The elbow housing of a small robot holds two drive cartridges and the cables between them. Origin on the elbow axis (y); x forward, z up.

- Elbow drive: flange Ø90 seats at y = 51, body Ø74 runs to y = −28, twelve M3 on Ø84.
- Roll drive, on the x-parallel axis at z = 50: flange Ø80 seats at x = 128.5, body Ø66 runs back to x = 53, eight M3 on Ø74. Its plugs need access from −y.
- Upper arm: face at y = 77, with a Ø8 stop pin at radius 53.5 reaching to y = 65.8. Seen from the housing, it sweeps from 32° to 232°, counted from +x down through −z, and meets a block 2° beyond either end. It pushes two sliding steel blocks, 8.6 wide and 8 high, each under two M4 screws, with 2.4 kN.
- Forearm: face at x = 160.5.
- End cap at y = −52: Ø88 mouth, six M3 at radius 49.5.
- Cables: a harness clamp inside the −y wall at x = 8, z = 61.5, held by an M4 screw from outside; an earth lug under an M4 screw at (40, 40, 66), facing −y.
- User's brackets: an M5 thread in the hub's front at y = 61, z = −7, and one in the +y side at x = 110, z = 79, each closed by a set screw until used.

Peak torques are 107 and 54 N m. Dusty air. 120 a year.

Two bores at right angles in one hollow body call for a casting. At 120 a year I choose sand-cast A356 with 6 mm walls, parted on the middle plane, with 1.2° draft and 2 mm of stock on each seat.

Each cartridge is centred by a bored bulkhead about 12 mm thick, which also takes its flange screws. The hub ends at y = 76 and the nose at x = 159.5, so both run 1 mm clear of their neighbours.

The stop blocks lie in a ring groove 9 wide and 10.5 deep. Beside it only 2.5 mm of metal is left toward the gear recess and about 3 mm outside. Those walls are too thin to stop the arm, so the blocks' M4 threads are in the groove's floor and friction carries the 2.4 kN there. The outer wall must still turn the block along its arc: the screws sit 34° behind the block's nose, so it takes 2 × 2.4 × sin 17° = 1.4 kN sideways. Acting 4 mm above the floor on some 30 mm of wall 3.3 mm thick, that bends it with about 100 MPa. As-cast A356 would yield; in temper T6 it bears about 165 MPa, so the castings must be ordered in T6.

A milled window on the −y side opens straight onto the roll drive's plugs. Its 1.5 mm deep seat lets a hatch lie nearly flush.

The part in FreeCAD (millimetres):

```python
"""Elbow."""

import math
import FreeCAD as App
import Part
from FreeCAD import Vector

ELBOW_OFFSET = 50
ARM_LEAN = 39
FOREARM_RISE = 1
DRAFT, STOCK, PRINT = 1.2, 2, 20  # castings: degrees, machining stock, length of a core print
MARK = 4  # width of the zero marks: a key of this width drops into the notches on both sides of a joint only at its zero
LEAD_IN = 0.5
PITCH = {2: 0.4, 2.5: 0.45, 3: 0.5, 4: 0.7, 5: 0.8, 6: 1, 10: 1.5}
CLEAR = {2: 2.4, 2.5: 2.9, 3: 3.4, 4: 4.5, 5: 5.5, 6: 6.6, 10: 11}
LOCK_WASHER = 0.5
LUG_THICK = 0.8
EARTH_SCREW = 6
EARTH_SEAT = 9
OVERRUN = 2
KNUCKLE_R = 62
J3_FACE = 88
J3_PIN_R = 53.5
J3_MARK = 45
ELBOW_HALF = 51
ELBOW_NEAR = 76
ELBOW_FAR = -52
ELBOW_WALL = 6
ELBOW_FAR_R, ELBOW_MOUTH, ELBOW_SCREW_R = 56, 88, 49.5
SEAM, NOSE_HALF, ELBOW_TOP = 160, 44, 92
ELBOW_BACK = [(-53, 75), (-66, 50)]
J4_FACE = 163.5
HUB_PAD, HUB_PLUG, HUB_BLEND = (65.5, -16), (61, -7), 10  # the flat on the hub's front: its lower corner, and the blanked thread in it
ELBOW_CLAMP, ELBOW_EARTH, J3_GROOVE = (8, 61.5), (40, 40, 66), (9, 10.5)  # the stop groove's width and depth
J3_BLOCK_SCREWS = (29, 39)
HATCH_TOP, HATCH_FRONT, HATCH_BOTTOM, HATCH_SLANT, HATCH_LAND = 78, 100, 24, 58, 7  # over the J4 plugs; its slanted edge keeps this far from the J3 axis
HATCH_SCREWS = [(20, 72.5), (58, 74.5), (95.5, 73.5), (95.5, 28.5), (60, 28), (39, 48)]
TOP_THICK = 1.5

HOUSING_FLANGE = 8
# hollow strain-wave units; bolt is the length of the screws through the outer ring
SIZE_20 = dict(outer=90, outer_circle=84, ring_thick=8, length=29, screw=3, count=12, bolt=35)
SIZE_17 = dict(outer=80, outer_circle=74, ring_thick=7, length=27, screw=3, count=8, bolt=35)
J3_HOUSING, J4_HOUSING = 74, 66
J3_SEAT = J3_FACE - SIZE_20["length"] - HOUSING_FLANGE
J4_SEAT = J4_FACE - SIZE_17["length"] - HOUSING_FLANGE

TURNS = {
    "+X": App.Rotation(Vector(1, 1, 1), 120),
    "+Y": App.Rotation(Vector(1, 0, 0), -90),
    "-Y": App.Rotation(Vector(1, 0, 0), 90),
}


def facing(way, at=(0, 0, 0)):
    """The frame at a point that looks along an axis; its x is the link's x, or the link's y where it looks along x."""
    return App.Placement(Vector(*at), TURNS[way])


def shifted(face, x=0, y=0, z=0):
    return face * App.Placement(Vector(x, y, z), App.Rotation())


def polar(r, angle):
    return r * math.cos(math.radians(angle)), r * math.sin(math.radians(angle))


def circle_of(d, count, start=0):
    return [polar(d / 2, start + 360 * k / count) for k in range(count)]


def corners(points):
    """Each corner with the directions to its neighbours, and its radius."""
    for before, (u, v, *r), after in zip(points[-1:] + points[:-1], points, points[1:] + points[:1]):
        here = Vector(u, v, 0)
        a = (Vector(before[0], before[1], 0) - here).normalize()
        b = (Vector(after[0], after[1], 0) - here).normalize()
        yield here, a, b, r[0] if r else 0


def outline(points):
    """A wire through corners (u, v) or (u, v, radius)."""
    ends = []
    for here, a, b, r in corners(points):
        if r:
            half = a.getAngle(b) / 2
            leg, rise = r / math.tan(half), r * (1 / math.sin(half) - 1)
            ends.append([here + a * leg, here + (a + b).normalize() * rise, here + b * leg])
        else:
            ends.append([here])
    edges = []
    for corner, following in zip(ends, ends[1:] + ends[:1]):
        if len(corner) == 3:
            edges.append(Part.Arc(*corner).toShape())
        edges.append(Part.makeLine(corner[-1], following[0]))
    return Part.Wire(edges)


def inset(points, d):
    """The corners of a convex outline, moved inwards."""
    moved = []
    for here, a, b, r in corners(points):
        p = here + (a + b) * (d / math.sin(a.getAngle(b)))
        moved.append((p.x, p.y, r - d if r else 0))
    return moved


def oblong(w, h, r, x=0, y=0):
    return [(x + i * w / 2, y + j * h / 2, r) for i, j in ((1, 1), (-1, 1), (-1, -1), (1, -1))]


def spin(points, face):
    """Revolves a half section of (radius, height) about the face's normal."""
    section = Part.Face(outline(points))
    section.rotate(Vector(0, 0, 0), Vector(1, 0, 0), 90)
    return section.revolve(Vector(0, 0, 0), Vector(0, 0, 1), 360).transformed(face.toMatrix())


def band(bore, outside, z0, z1):
    return [(bore / 2, z0), (outside / 2, z0), (outside / 2, z1), (bore / 2, z1)]


def disc(d, face, height):
    return Part.makeCylinder(d / 2, height).transformed(face.toMatrix())


def push(points, face, height, taper=0):
    """Extrudes a flat outline from a face, along its normal."""
    wire = outline(points)
    if taper:
        top = outline(inset(points, height * math.tan(math.radians(taper))))
        top.translate(Vector(0, 0, height))
        prism = Part.makeLoft([wire, top], True, True)
    else:
        prism = Part.Face(wire).extrude(Vector(0, 0, height))
    return prism.transformed(face.toMatrix())


def drafted(points, face, half, edge):
    """A block that stands to both sides of a parting plane, with draft and rounded edges."""
    block = push(points, App.Placement(), half, DRAFT)
    block = block.makeFillet(edge, [e for e in block.Edges if e.BoundBox.ZMin > half - 0.01])
    block = block.fuse(block.mirror(Vector(0, 0, 0), Vector(0, 0, 1)))
    return block.transformed(face.toMatrix())


def tapped(face, spots, d, depth, through=False):
    """Threaded holes into a face."""
    side = [(0, 1), (d / 2, 1), (d / 2, -depth)]
    if through:
        side.append((0, -depth))
    else:
        core, drilled = d - PITCH[d], depth + 3 * PITCH[d]
        side += [(core / 2, -depth), (core / 2, -drilled), (0, -drilled - core / 2 * math.tan(math.radians(20)))]
    return Part.makeCompound([spin(side, shifted(face, x, y)) for x, y in spots])


def bore(face, d, depth):
    """A bore down from a face, with a lead-in chamfer."""
    return spin([(0, -depth), (d / 2, -depth), (d / 2, -LEAD_IN), (d / 2 + LEAD_IN, 0), (0, 0)], face)


def earth_boss(face):
    """Out of a core: the boss that lifts an earth point off a cast wall"""
    return spin([(0, -7), (EARTH_SEAT / 2 + 0.4, -7), (EARTH_SEAT / 2 - 0.4, STOCK), (0, STOCK)], face)


def zero_mark(face, r0, r1, angle, depth=3):
    floor = face * App.Placement(Vector(0, 0, -depth), App.Rotation(Vector(0, 0, 1), angle))
    return push(oblong(r1 - r0, MARK, MARK / 2 - 0.1, (r0 + r1) / 2), floor, depth)


def cartridge_seat(seat, gear, housing, bulkhead, rim, recess):
    """What a casting needs to carry a cartridge whose housing flange lies on the seat given."""
    spots = circle_of(gear["outer_circle"], gear["count"], 180 / gear["count"])
    thread = gear["bolt"] + gear["ring_thick"] + 1 - gear["length"] - HOUSING_FLANGE + 1.6 * PITCH[gear["screw"]]
    return [disc(recess, seat, rim + STOCK),
            bore(seat, housing, bulkhead + 1),
            tapped(seat, spots, gear["screw"], thread)]


def underside(spots):
    return [(x, -y, *rest) for x, y, *rest in spots]


J4_AXIS = facing("+X", (0, 0, ELBOW_OFFSET))
J3_RANGE = (-180, 20)
J3_PIN_ANGLE = 90 - ARM_LEAN + FOREARM_RISE
J3_PIN_LEAD = OVERRUN + math.degrees(4 / J3_PIN_R)
J3_NOSES = ((J3_PIN_ANGLE - J3_RANGE[1] - J3_PIN_LEAD, -1), (J3_PIN_ANGLE - J3_RANGE[0] + J3_PIN_LEAD, 1))  # where each stop block begins, and the way it slips
J3_STOP_FLOOR = facing("+Y", (0, ELBOW_NEAR - J3_GROOVE[1], 0))


def hatch_outline(inset=0, r=6):
    top, front, bottom, slant = HATCH_TOP - inset, HATCH_FRONT - inset, HATCH_BOTTOM + inset, (HATCH_SLANT + inset) * math.sqrt(2)
    return [(front, bottom, r), (front, top, r), (slant - top, top, r), (slant - bottom, bottom, r)]


def elbow_skin():
    front, near, far = SEAM + STOCK + 1, ELBOW_NEAR + STOCK, ELBOW_FAR - STOCK
    low, high = ELBOW_OFFSET - NOSE_HALF - 0.5, ELBOW_OFFSET + NOSE_HALF + 0.5
    block = drafted([(front + 30, low), (front + 30, high), (0, ELBOW_TOP, 60), (*ELBOW_BACK[0], 15), (*ELBOW_BACK[1], 24), (-52, low, 16)],
                    facing("-Y"), ELBOW_HALF, 13)
    hub = spin([(0, far), (ELBOW_FAR_R, far), (KNUCKLE_R + 1, 0), (KNUCKLE_R - 0.7, near), (0, near)], facing("+Y"))
    pad = [(30, 52), (HUB_PAD[0], 18, 30), (*HUB_PAD, 2), (30, HUB_PAD[1])]
    pad = push(underside(pad), facing("+Y"), near, DRAFT)  # it runs on down to the parting
    # the hub blends into the flat of the side
    root, side = KNUCKLE_R - 0.3, ELBOW_HALF - 0.15
    blend = spin([(root - 6, side - 6), (root + 14, side - 6), (root + 14, side), (root, side, HUB_BLEND), (root, side + 12), (root - 6, side + 12)], facing("+Y"))
    blend = blend.common(push(
        underside([(90, low + 8), (-46, low + 8), (ELBOW_BACK[1][0] + 10, ELBOW_BACK[1][1]), (-40, ELBOW_TOP - 10), (90, ELBOW_TOP - 10)]),
        facing("+Y", (0, side - 7, 0)), 20, 35))
    return block.fuse(hub).fuse(pad).fuse(blend).removeSplitter()


def elbow_core():
    inner = KNUCKLE_R - ELBOW_WALL
    low, high = ELBOW_OFFSET - NOSE_HALF + ELBOW_WALL, ELBOW_TOP - ELBOW_WALL
    bore3, bore4, mouth = J3_HOUSING / 2 - STOCK, J4_HOUSING / 2 - STOCK, ELBOW_MOUTH / 2 - STOCK
    near = ELBOW_NEAR + PRINT
    (x0, z0), (x1, z1) = ELBOW_BACK
    core = drafted([(J4_SEAT - 12, low), (J4_SEAT - 12, high + 1.5), (1, high, 54), (x0 + 4.5, z0 - 5, 14), (x1 + 6.5, z1 - 1, 18), (-45, low, 10)],
                   facing("-Y"), ELBOW_HALF - ELBOW_WALL, 7)
    core = core.cut(disc(2 * inner + 2, facing("+Y", (0, J3_SEAT - 12, 0)), near - J3_SEAT + 12))
    core = core.fuse(spin(
        [(0, ELBOW_FAR - PRINT), (mouth - 1, ELBOW_FAR - PRINT), (mouth, ELBOW_FAR + 9), (ELBOW_FAR_R - 5, ELBOW_FAR + 15), (inner + 0.5, 0), (inner - 0.5, J3_SEAT - 12, 4),
         (bore3, J3_SEAT - 12), (bore3, J3_SEAT + STOCK), (44.5, J3_SEAT + STOCK), (43.5, near), (0, near)], facing("+Y")))
    core = core.fuse(spin(
        [(0, J4_SEAT - 14), (bore4, J4_SEAT - 14), (bore4, J4_SEAT + STOCK), (38.5, J4_SEAT + STOCK), (38.5, SEAM + PRINT), (0, SEAM + PRINT + 3)], J4_AXIS))
    return core.cut(earth_boss(facing("-Y", ELBOW_EARTH))).removeSplitter()


def elbow_features():
    near, far, nose = facing("+Y", (0, ELBOW_NEAR, 0)), facing("-Y", (0, ELBOW_FAR, 0)), shifted(J4_AXIS, z=SEAM - 0.5)
    hatch, earth = facing("-Y", (0, TOP_THICK - ELBOW_HALF, 0)), facing("-Y", ELBOW_EARTH)
    return [
        # hub face
        disc(2 * KNUCKLE_R + 12, near, STOCK + 1),
        # J3 cartridge
        *cartridge_seat(facing("+Y", (0, J3_SEAT, 0)), SIZE_20, J3_HOUSING, 12, ELBOW_NEAR - J3_SEAT, SIZE_20["outer"] + 3),
        # stop groove and stop screws
        spin(band(2 * J3_PIN_R - J3_GROOVE[0], 2 * J3_PIN_R + J3_GROOVE[0], -J3_GROOVE[1], 0.5), near),
        tapped(J3_STOP_FLOOR, [polar(J3_PIN_R, start + side * angle) for start, side in J3_NOSES for angle in J3_BLOCK_SCREWS], 4, 9.1),
        # earth point: the thread, in a seat that is left bare
        disc(EARTH_SEAT, earth, STOCK + 1),
        tapped(earth, [(0, 0)], 4, EARTH_SCREW - LOCK_WASHER - LUG_THICK + 1.6 * PITCH[4]),
        # J3 zero mark
        zero_mark(near, J3_PIN_R + 1, KNUCKLE_R + 5, -J3_MARK),
        # clamp screw
        disc(CLEAR[4], facing("-Y", (ELBOW_CLAMP[0], ELBOW_WALL - ELBOW_HALF, ELBOW_CLAMP[1])), ELBOW_WALL + 1),
        # cap face, bore and screws
        disc(2 * ELBOW_FAR_R + 12, far, STOCK + 1),
        bore(far, ELBOW_MOUTH, 6),
        tapped(far, circle_of(2 * ELBOW_SCREW_R, 6), 3, 9),
        # hatch seat, window and screws
        push(hatch_outline(-0.5, 6.5), hatch, TOP_THICK + 1),
        push(hatch_outline(HATCH_LAND, 6.5), shifted(hatch, z=-ELBOW_WALL), ELBOW_WALL),
        tapped(hatch, HATCH_SCREWS, 3, ELBOW_WALL, True),
        # nose face
        push(oblong(130, 116, 20), nose, 35),
        # J4 zero mark
        zero_mark(nose, NOSE_HALF - 7, NOSE_HALF + 5, 270, 2),
        # J4 cartridge
        *cartridge_seat(shifted(J4_AXIS, z=J4_SEAT), SIZE_17, J4_HOUSING, 12, SEAM - J4_SEAT, SIZE_17["outer"] + 1),
        # hub plug
        tapped(facing("+X", (HUB_PAD[0] - HUB_PLUG[0] * math.tan(math.radians(DRAFT)), *HUB_PLUG)), [(0, 0)], 5, 8),
        # side plug
        tapped(facing("+Y", (110, ELBOW_HALF, 79)), [(0, 0)], 5, 9, True),
    ]


elbow = elbow_skin().cut(elbow_core())
for feature in elbow_features():
    elbow = elbow.cut(feature)

result = elbow.removeSplitter()
Part.show(result)
```
